The outer arm of a rental robot needs a lid over its motors and belts. Measure from the elbow axis and the seam.

It sits on the arm's rim: 86 mm radius at the tail, 40 mm at the nose, 575 mm long. Inside, motors rise to z 148 at x 124.5 and z 134 at x 207. A connector panel lies with its top face at z 177, x −24, rising forward at 5°; its connectors stand up from 26 mm behind that point to 95 mm ahead, 72 mm wide. The panel has four M4 threads, at 4 and 94 mm ahead and 42 mm to each side. Two posts with M4 threads end at z 94, x 342, y ±22.

At x 400 a shaft with a 44 mm collar moves up and down; the collar sinks to z 69. Just below that, a fixed guard covers the nut that spins on the shaft. The lid gets knocks and cleaning. 300 a year, and no large moulding tool.

A shell this long at 300 a year is vacuum formed: one raised tool, ABS sheet, then a router for the openings. I work to a 2.6 mm wall. The flanks lean in by at least 2.2° and the nose by 23°, so the shell lifts off the tool.

The top is crowned and follows what lies below: up to about 193 mm high over the motors, falling to the nose. A step along each flank stiffens the large flat sides.

Round the connectors the top dips to a tilted ledge that rests on the panel, with a window in it. Four screws hold it there. Their holes are 5 mm for M4, since formed sheet varies. Two dimples near the nose reach down to the posts, so that end can't lift and the shaft's opening stays on line.

The shaft passes through a chimney up to z 125 with a 48 mm hole, 2 mm clear of the collar all round.

The part in CadQuery (millimetres):

```python
"""Cover."""

import math
import cadquery as cq

CLEAR = {3: 3.4, 4: 4.5, 5: 5.5, 6: 6.6, 10: 11}  # ISO 273 medium


def both_sides(xs, y):
    return [(x, side * y) for x in xs for side in (1, -1)]


def tan(degrees):
    return math.tan(math.radians(degrees))


OUTER_LINK = 400
TAIL_X, TAIL_R, NOSE_X, NOSE_R = -10, 86, 439, 40
FLANK_R, CHEEK_R, CHEEK_ANGLE = 1400, 110, 47  # the arm's rim; the cheeks join its flanks to its nose
HIGH_SEAT = 9
CARRIER_T = 10
SPACER_TAPS = both_sides((-58,), 22)
COVER_WALL, COVER_DRAFT, COVER_RAKE, COVER_STEP, COVER_EDGE_R, CROWN_R, SEAM_GAP = 2.6, 2.2, 21, 2.5, 14, 320, 0.2
SPINE = [(-110, 175), (-50, 185), (0, 192), (50, 195), (100, 191), (160, 179), (220, 160), (285, 135), (365, 97), (430, 63), (500, 21)]
CREASE = [(-110, 135), (-14, 137), (38, 135), (106, 126), (141, 114), (175, 98), (210, 79), (245, 63), (280, 50), (350, 34), (420, 24), (500, 18)]
CHIMNEY_D, CHIMNEY_Z, CHIMNEY_BORE, CHIMNEY_BLEND = 59, 125, 48, 5
SPACER_LENGTH, DIMPLE_D, DIMPLE_DRAFT = 75, 14, 20  # the two posts hold the cover's nose down and its chimney on the shaft's line
DIMPLE_Z = HIGH_SEAT + CARRIER_T + SPACER_LENGTH + COVER_WALL
DIMPLE_HOLES = [(OUTER_LINK + x, y) for x, y in SPACER_TAPS]
USER_TILT = 5
USER_ORIGIN = (-24, 0, 177)
USER_SIN, USER_COS = math.sin(math.radians(USER_TILT)), math.cos(math.radians(USER_TILT))
USER_FACE = cq.Plane(origin=USER_ORIGIN, xDir=(USER_COS, 0, USER_SIN), normal=(-USER_SIN, 0, USER_COS))
RECESS_FROM, RECESS_TO, RECESS_WIDTH, RECESS_LEDGE = -38, 106, 94, 10
COVER_TAPS = both_sides((4, 94), 42)


def plan(z, inset=0.0, rake=0.0):
    """The outer arm from above: tail, flanks, cheeks and nose, all tangent arcs. rake draws the nose back."""
    tail, nose = cq.Vector(TAIL_X, 0, z), cq.Vector(NOSE_X - rake, 0, z)
    angle = math.radians(CHEEK_ANGLE)
    cheek = nose - cq.Vector(math.cos(angle), math.sin(angle), 0) * (CHEEK_R - NOSE_R)
    line = cheek - tail
    a, b, span = FLANK_R - TAIL_R, FLANK_R - CHEEK_R, line.Length
    heading = math.atan2(line.y, line.x) - math.acos((a * a - b * b + span * span) / (2 * a * span))
    centre = tail + cq.Vector(math.cos(heading), math.sin(heading), 0) * a
    p, q, n = (c + (c - about).normalized() * (r - inset) for c, about, r in ((tail, centre, TAIL_R), (cheek, centre, CHEEK_R), (nose, cheek, NOSE_R)))

    def middle(c, start, end, r):
        return c + (start + end - c * 2).normalized() * (r - inset)

    def across(v):
        return cq.Vector(v.x, -v.y, v.z)

    on_cheek, on_flank = middle(cheek, n, q, CHEEK_R), middle(centre, q, p, FLANK_R)
    corners = [n, q, p, across(p), across(q), across(n)]
    middles = [on_cheek, on_flank, cq.Vector(TAIL_X - TAIL_R + inset, 0, z),
               across(on_flank), across(on_cheek), cq.Vector(nose.x + NOSE_R - inset, 0, z)]
    return [cq.Edge.makeThreePointArc(start, mid, end) for start, mid, end in zip(corners, middles, corners[1:] + corners[:1])]


def recess(workplane, inset=0.0):
    """The recess about the connectors: round at the rear, square in front."""
    half = RECESS_WIDTH / 2 - inset
    rear, front = RECESS_FROM + inset, RECESS_TO - inset
    r, s = 42 - inset, 15 - inset
    return (
        workplane.moveTo(rear + r, -half)
        .lineTo(front - s, -half)
        .tangentArcPoint((s, s))
        .lineTo(front, half - s)
        .tangentArcPoint((-s, s))
        .lineTo(rear + r, half)
        .tangentArcPoint((-r, -r))
        .lineTo(rear, -half + r)
        .tangentArcPoint((r, -r))
        .close()
    )


def crease_z(x, lift):
    """The height of the S-shaped crease at x, or of a line that runs lift above it."""
    near = sorted(CREASE, key=lambda p: abs(p[0] - x))[:4]

    def height(u):
        return sum(z * math.prod((u - b) / (a - b) for b, _ in near if b != a) for a, z in near)

    return height(x) + lift * math.hypot(1, height(x + 1) - height(x))


def cover_body(wall=0.0, below=-SEAM_GAP):
    """The cover's outside, or the room inside a wall: leaning flanks, a crowned top and a step along the S-shaped crease."""
    reach, spine = 110, cq.Edge.makeSpline([cq.Vector(x, z, 0) for x, z in SPINE])

    def flanks(inset):
        return [plan(z, inset + z * tan(COVER_DRAFT), z * tan(COVER_RAKE) + wall / math.cos(math.radians(COVER_RAKE)) - wall) for z in (-below, 210)]

    def ring(inset, height):
        """A closed line round the flanks, at a height that depends on x."""
        sides = []
        for low, high in zip(*flanks(inset)):
            points = []
            for k in range(17):
                a, b = low.positionAt(k / 16), high.positionAt(k / 16)
                point = a
                for _ in range(4):
                    point = a + (b - a) * ((height(point.x) - a.z) / (b.z - a.z))
                points.append(point)
            sides.append(cq.Edge.makeSpline(points, parameters=list(range(17))))
        return cq.Wire.assembleEdges(sides)

    arches = []
    for k in range(13):
        point, way = spine.positionAt(k / 12), spine.tangentAt(k / 12)
        z, drop = point.y - wall * way.x, reach ** 2 / (2 * CROWN_R)
        arches.append(
            cq.Workplane("YZ", origin=(point.x + wall * way.y, 0, 0))
            .moveTo(-reach, z - drop)
            .threePointArc((0, z), (reach, z - drop))
            .lineTo(reach, -50)
            .lineTo(-reach, -50)
            .close()
            .val()
        )
    crown = cq.Solid.makeLoft(arches)

    ledge = COVER_STEP + 1  # rises 1 in 1 and ends inside the upper flank
    skirt = cq.Solid.makeLoft([ring(wall, lambda x: -below), ring(wall, lambda x: crease_z(x, -wall / 2)),
                               ring(wall + ledge, lambda x: crease_z(x, ledge - wall / 2)), ring(30, lambda x: 5)], True)

    upper = cq.Solid.makeLoft([cq.Wire.assembleEdges(edges) for edges in flanks(wall + COVER_STEP)], True)
    body = cq.Workplane(obj=upper).intersect(crown).faces(">Z").edges().fillet(COVER_EDGE_R - wall)

    radius = CHIMNEY_D / 2 - wall
    chimney = cq.Solid.makeCone(radius + 80 * tan(3), radius, 80, cq.Vector(OUTER_LINK, 0, CHIMNEY_Z - wall - 80))

    def at_chimney_foot(e):
        point = e.positionAt(0.3)
        return e.geomType() == "BSPLINE" and point.z < CHIMNEY_Z - 10 and math.hypot(point.x - OUTER_LINK, point.y) < CHIMNEY_D / 2 + 5

    body = body.union(chimney).edges().filter(at_chimney_foot).fillet(CHIMNEY_BLEND + wall)
    body = (
        body.edges("%CIRCLE")
        .filter(lambda e: abs(e.startPoint().z - CHIMNEY_Z + wall) < 0.01)
        .fillet(4 - wall)
    )

    floor = cq.Workplane(USER_FACE).workplane(offset=COVER_WALL - wall)
    mouth = cq.Workplane(USER_FACE).workplane(offset=COVER_WALL - wall + 20)
    body = body.cut(cq.Solid.makeLoft([recess(floor, -wall / 2).val(), recess(mouth, -20 - wall / 2).val()], True))

    radius = DIMPLE_D / 2 + wall * tan(45 - DIMPLE_DRAFT / 2)
    for x, y in DIMPLE_HOLES:
        body = body.cut(cq.Solid.makeCone(radius, radius + 25 * tan(DIMPLE_DRAFT), 25, cq.Vector(x, y, DIMPLE_Z - wall)))

    def at_dimple_rim(e):
        c = e.Center()
        return e.geomType() == "BSPLINE" and any(math.hypot(c.x - x, c.y - y) < DIMPLE_D for x, y in DIMPLE_HOLES)

    return body.edges().filter(at_dimple_rim).fillet(3.2 - wall).union(skirt)


COVER_WINDOW, COVER_WINDOW_DEPTH = cq.Workplane("XY", origin=USER_ORIGIN).workplane(offset=12), 16

window = recess(COVER_WINDOW, RECESS_LEDGE).extrude(-COVER_WINDOW_DEPTH)
# the shaft's collar sinks through it with 2 a side; the nut's guard lies below
chimney_bore = cq.Workplane("XY", origin=(OUTER_LINK, 0, CHIMNEY_Z - 5)).circle(CHIMNEY_BORE / 2).extrude(5)
cover_holes = cq.Workplane(USER_FACE).workplane(offset=COVER_WALL).pushPoints(COVER_TAPS).circle(5 / 2).extrude(-COVER_WALL)
dimple_holes = cq.Workplane("XY", origin=(0, 0, DIMPLE_Z)).pushPoints(DIMPLE_HOLES).circle(CLEAR[4] / 2).extrude(-COVER_WALL)

result = (
    cover_body()
    .cut(cover_body(COVER_WALL, 10))
    .cut(window)
    .cut(chimney_bore)
    .cut(cover_holes)
    .cut(dimple_holes)
)
```
